We need the side panel of a hand-squeezed showroom ball, 800 a year. Four stand in a ring, and the ring can only move if they bend.

Datum: the panel's middle, in the flat. Four fold lines form a square on its corner, with 75 mm diagonals, one level and one upright. A cloth hinge lies on each line, from 7.5 to 46 mm, measured from the left or right corner. Each hinge needs 3.5 mm of bare cloth, half of it on your side of the line. A cloth lining is glued over the whole back.

In the closed ring the panel bows 74° about its level diagonal, top and bottom outward. Squeezing takes it anywhere from flat to 115°. A visitor should need no more than 10 N, applied at the top or bottom end. The outside is a matt orange furniture surface that people look at and touch. Use is indoors.

The panel has to be a spring as well as a surface. I use 2 mm furniture linoleum, a leather-like sheet that bends to 25 mm inside radius. It is cut flat by program and never formed, as the ring itself holds it bowed.

The bend has to use nearly the whole height. The blank is 62.6 mm high, and 59.4 mm of it is arc. At 74° the back lies at 47 mm radius and the hollow face at 45 mm. At 115° the face is at 59.4 / 2.01 − 1 = 28.6 mm. Bending only the middle 40 mm would give 19 mm, which the sheet can't take.

Each seam edge stands 1.75 mm back from its fold line and has a 1.5 mm bevel at 45° on the face. The corners are cut off where the hinges end, 8.1 mm long at the sides and 7.5 mm at top and bottom, so the crossing folds stay open.

With an assumed modulus of 150 MPa, full squeeze takes about 8 N, to be tested.

The model, in CadQuery:

```python
"""Diamond."""

from math import cos, degrees, radians, sin
import cadquery as cq

SHEET = 2.0  # furniture linoleum on its paper back: 2.1 kg a square metre, about 150 MPa, R25 at least where it flexes
DIAGONAL = 75  # of the square that the fold lines form
SPREAD = 45  # from the level diagonal to each fold line
SEAM_START = 7.5  # along a fold line, from the left or right corner of the square
SEAM_END = 46
GAP = 3.5  # of free cloth between two panels
BEVEL = 1.5  # at 45 degrees, on both edges of every seam
WAIST_RADIUS = 45  # a diamond bows over its whole height; squeezed until its neighbours are flat, it keeps R28
WAIST_BOW = 74
WAIST_ARC = radians(WAIST_BOW) * (WAIST_RADIUS + SHEET / 2)


def seam_point(along, inward):
    """In the flat, from the right corner of the square: along its upper fold line, and square to that, away from this panel."""
    spread = radians(SPREAD)
    return (
        DIAGONAL / 2 - along * cos(spread) + inward * sin(spread),
        along * sin(spread) + inward * cos(spread),
    )


QUARTER = [seam_point(along, -GAP / 2) for along in (SEAM_START, SEAM_END)]
(SIDE_X, SIDE_Y), (TIP_X, TIP_Y) = QUARTER


def rolled(y):
    """Where the linoleum's back lies, y from the middle of the diamond."""
    arc = min(max(y, -WAIST_ARC / 2), WAIST_ARC / 2)
    angle = degrees(arc / (WAIST_RADIUS + SHEET / 2))  # the middle layer keeps its length
    centre = WAIST_RADIUS + SHEET
    return (
        cq.Location((0, 0, centre))
        * cq.Location((0, 0, 0), (1, 0, 0), angle)
        * cq.Location((0, y - arc, -centre))
    )


def half_width(y):
    """From the middle of the blank to its left or right edge at y."""
    share = max(abs(y) - SIDE_Y, 0) / (TIP_Y - SIDE_Y)
    return SIDE_X + (TIP_X - SIDE_X) * share


def cross_section(y):
    """A cut square through the bowed sheet, with room above and below."""
    plane = cq.Plane(rolled(y) * cq.Location((0, 0, 0), (1, 0, 0), 90))
    return cq.Workplane(plane).moveTo(0, SHEET / 2).rect(2 * half_width(y), 2 * SHEET).val()


# The arch's cut edges, from corner to corner of the blank
panel = cq.Workplane()
stops = [-WAIST_ARC / 2, -SIDE_Y, SIDE_Y, WAIST_ARC / 2]
for y0, y1 in zip(stops, stops[1:]):
    sections = [cross_section(y0 + (y1 - y0) * k / 6) for k in range(7)]
    arch = cq.Workplane(obj=cq.Solid.makeLoft(sections))
    panel = panel.union(arch) if panel.solids().size() else arch

# Its round faces
ring = (
    cq.Workplane("YZ", origin=(-DIAGONAL, 0, WAIST_RADIUS + SHEET))
    .circle(WAIST_RADIUS + SHEET)
    .circle(WAIST_RADIUS)
    .extrude(2 * DIAGONAL)
)
panel = panel.intersect(ring)

# The flats before and after it
flat_start = half_width(WAIST_ARC / 2)
flat_length = TIP_Y - WAIST_ARC / 2
flat = (
    cq.Workplane(cq.Plane(rolled(WAIST_ARC / 2)))
    .polyline([(-flat_start, 0), (flat_start, 0), (TIP_X, flat_length), (-TIP_X, flat_length)])
    .close()
    .extrude(SHEET)
)
panel = panel.union(flat).union(flat.mirror("XZ"))

# The bevels along the seams, on the arch and on the flats
points = [
    cq.Vertex.makeVertex(*(rolled(y * side_y) * cq.Location((x * side_x, 0, SHEET))).toTuple()[0])
    for x, y in (
        (SIDE_X + (TIP_X - SIDE_X) * share, SIDE_Y + (TIP_Y - SIDE_Y) * share)
        for share in (0.03, 0.97)
    )
    for side_x in (1, -1)
    for side_y in (1, -1)
]
result = panel.edges().filter(lambda edge: any(edge.distance(point) < 0.01 for point in points)).chamfer(BEVEL)
```
